- Moving frame of a three-screw lift; carries a turntable. Datum: the lift's axis, angles from the tail.
- Screw nuts from below: 30 pilot, radius 120, at 60, 180, 300°; four M5 on a 44 circle.
- Guide bushes from below: 40 pilot, radius 205, at 0, 120, 240°; four M5 on a 54 circle.
- Slewing ring on top, bore 270: twelve M6 on a 288 circle from 15°; 8 mm dowels on it at 90 and 270°.
- Gearbox below: 50 pilot, radius 216, at 180°; four M6 on a 70 circle.
- M12 switch at radius 98, 205°; M5 cable pillar at x = −66, y = −52.
- Load 5.2 kN with 480 N m of tilt. At the end stops a stalled drive pushes 22 kN through the nuts against the three bushes.
- Room: radius 270. 40 a year.

The end stops decide the thickness. Each bush takes 7.3 kN, 145 mm outside the line through the two nearest nuts: 1,060 N m. About 144 mm of plate is left on that line between the holes. At 20 mm thick it sees 111 MPa, without counting the ring's help, against some 240 MPa for 6061-T6.

One milled plate keeps all the bores in one setting. It is a disc of 160 mm radius, with a lobe for each bush, an ear for the gearbox and 20 mm fillets at their roots. A 150 mm hole in the middle saves about 1 kg.

Three screws and three posts would fight each other if all fitted tightly. Only the bush at 0° has a close 40 mm seat. The other two and the nuts have 1 mm of play in their seats, but their M5 screws in 5.5 mm holes let them use only half of it, 0.25 mm each way. That still covers the errors of milled bores. They are tightened once they have found their place. Their screw heads are sunk, because the slewing ring lies over some of them.

The model, in build123d:

```python
"""Carriage."""

import math
from build123d import *

def polar(r, angle, centre=(0, 0)):
    return (centre[0] + r * math.cos(math.radians(angle)), centre[1] + r * math.sin(math.radians(angle)))


def ring_of(r, count, start=0, centre=(0, 0)):
    return [polar(r, start + 360 * k / count, centre) for k in range(count)]


PLATE_T = 20
DOWEL = 8
DOWEL_SLIP, DOWEL_SLOT = DOWEL + 0.03, DOWEL + 2  # the pins are pressed into the slewing ring; the carriage takes one in a round hole, and the second in a slot
ANGLE_PILOT = 50
ANGLE_SCREWS = ring_of(35, 4, 45)
LIFT_MODULE = 2
LIFT_PINION_TEETH = 40
SCREW_GEAR_TEETH = 80
LIFT_SCREW_ANGLES, POST_ANGLES = (60, 180, 300), (0, 120, 240)
LIFT_SCREWS = [polar(LIFT_MODULE * (LIFT_PINION_TEETH + SCREW_GEAR_TEETH) / 2, a) for a in LIFT_SCREW_ANGLES]
NUT_D = 30
NUT_SCREWS = ring_of(22, 4, 45)
POSTS = [polar(205, a) for a in POST_ANGLES]
GUIDE_PILOT = 40
GUIDE_SCREWS = ring_of(27, 4, 45)
CARRIAGE_R = 160
CARRIAGE_BORE = 150
LOBE_R = 36
EAR_R = 46
FLOAT = 1  # play round the nuts and two of the bushes, which find their place on screws and posts before they are tightened
TURN_MODULE, RING_TEETH, TURN_PINION_TEETH = 3, 120, 24
TURN_AXIS = (-TURN_MODULE * (RING_TEETH + TURN_PINION_TEETH) / 2, 0)
RING_SCREWS, RING_DOWELS = ring_of(144, 12, 15), ring_of(144, 2, 90)
HOME_AT, SENSOR_HOLE = polar(98, 205), 12.5  # the home target turns inside the lift screws, clear of their ends at any height
CARRIAGE_PILLAR = (-66, -52)
METRIC = {3: (0.5, 3.4, 6.5), 4: (0.7, 4.5, 8), 5: (0.8, 5.5, 10), 6: (1, 6.6, 11), 8: (1.25, 9, 15), 10: (1.5, 11, 18), 12: (1.75, 13.5, 20)}
LEAD_IN = 0.5


def at(x, y, z, way=(0, 0, 1), x_dir=None):
    """A place whose z axis points along way."""
    return Plane((x, y, z), x_dir or ((0, 1, 0) if abs(way[0]) > 0.9 else (1, 0, 0)), way).location


def moved(points, centre):
    return [(x + centre[0], y + centre[1]) for x, y in points]


def round_each(centres, points):
    return [p for centre in centres for p in moved(points, centre)]


def outline(corners):
    """A polygon from corners (x, y) or (x, y, radius)."""
    area = sum(a[0] * b[1] - a[1] * b[0] for a, b in zip(corners, corners[1:] + corners[:1]))
    with BuildSketch(mode=Mode.PRIVATE) as shape:
        Polygon(*[c[:2] for c in (corners if area > 0 else corners[::-1])], align=None)
        for x, y, r in [c for c in corners if len(c) > 2]:
            fillet(shape.vertices().sort_by_distance((x, y, 0))[0], r)
    return shape.sketch


def turned(steps):
    """A solid of revolution from its half section: corners (diameter, z) or (diameter, z, chamfer)."""
    with BuildPart(mode=Mode.PRIVATE) as solid:
        with BuildSketch(Plane.XZ) as half:
            add(outline([(c[0] / 2, c[1]) for c in steps]))
            for d, z, size in [c for c in steps if len(c) > 2]:
                chamfer(half.vertices().sort_by_distance((d / 2, z, 0))[0], size)
        revolve(axis=Axis.Z)
    return solid.part


def through(points, d):
    with Locations(*points):
        Cylinder(d / 2, 400, mode=Mode.SUBTRACT)


def counterbored(points, size, z, way=(0, 0, 1)):
    with Locations(*[at(x, y, z, way) for x, y in points]):
        CounterBoreHole(METRIC[size][1] / 2, METRIC[size][2] / 2, size + 1, 60)


def seats(points, d, thickness):
    """Bores through a plate, with a lead-in on both faces."""
    edge = d + 2 * LEAD_IN
    with Locations(*points):
        add(turned([(0, 0), (edge, 0), (d, LEAD_IN), (d, thickness - LEAD_IN), (edge, thickness), (0, thickness)]), mode=Mode.SUBTRACT)


def dowel_holes(points):
    """A round hole for the first dowel, and for the second a slot that points at the first."""
    (x0, y0), (x1, y1) = points
    through(points[:1], DOWEL_SLIP)
    dowel_slots(points[1:], math.degrees(math.atan2(y1 - y0, x1 - x0)))


def dowel_slots(points, angle):
    with BuildSketch(mode=Mode.PRIVATE) as slots:
        with Locations(*points):
            SlotOverall(DOWEL_SLOT, DOWEL_SLIP, rotation=angle)
    extrude(slots.sketch, amount=PLATE_T, mode=Mode.SUBTRACT)


CARRIAGE_SEATS = [(LIFT_SCREWS, NUT_D + FLOAT), (POSTS[:1], GUIDE_PILOT), (POSTS[1:], GUIDE_PILOT + FLOAT), ([TURN_AXIS], ANGLE_PILOT)]
CARRIAGE_SCREWS = round_each(LIFT_SCREWS, NUT_SCREWS) + round_each(POSTS, GUIDE_SCREWS)

with BuildPart() as carriage:
    with BuildSketch() as shape:
        Circle(CARRIAGE_R)
        for end, r in [(p, LOBE_R) for p in POSTS] + [(TURN_AXIS, EAR_R)]:
            SlotCenterPoint((end[0] / 2, end[1] / 2), end, 2 * r)
        fillet([v for v in shape.vertices() if abs(math.hypot(v.X, v.Y) - CARRIAGE_R) < 0.1], 20)
    extrude(amount=PLATE_T)
    through([(0, 0)], CARRIAGE_BORE)
    for points, d in CARRIAGE_SEATS:
        seats(points, d, PLATE_T)
    counterbored(CARRIAGE_SCREWS, 5, PLATE_T)
    counterbored(moved(ANGLE_SCREWS, TURN_AXIS), 6, PLATE_T)
    through([CARRIAGE_PILLAR], 5)
    through(RING_SCREWS, 6)
    dowel_holes(RING_DOWELS)
    through([HOME_AT], SENSOR_HOLE)

result = carriage.part
```
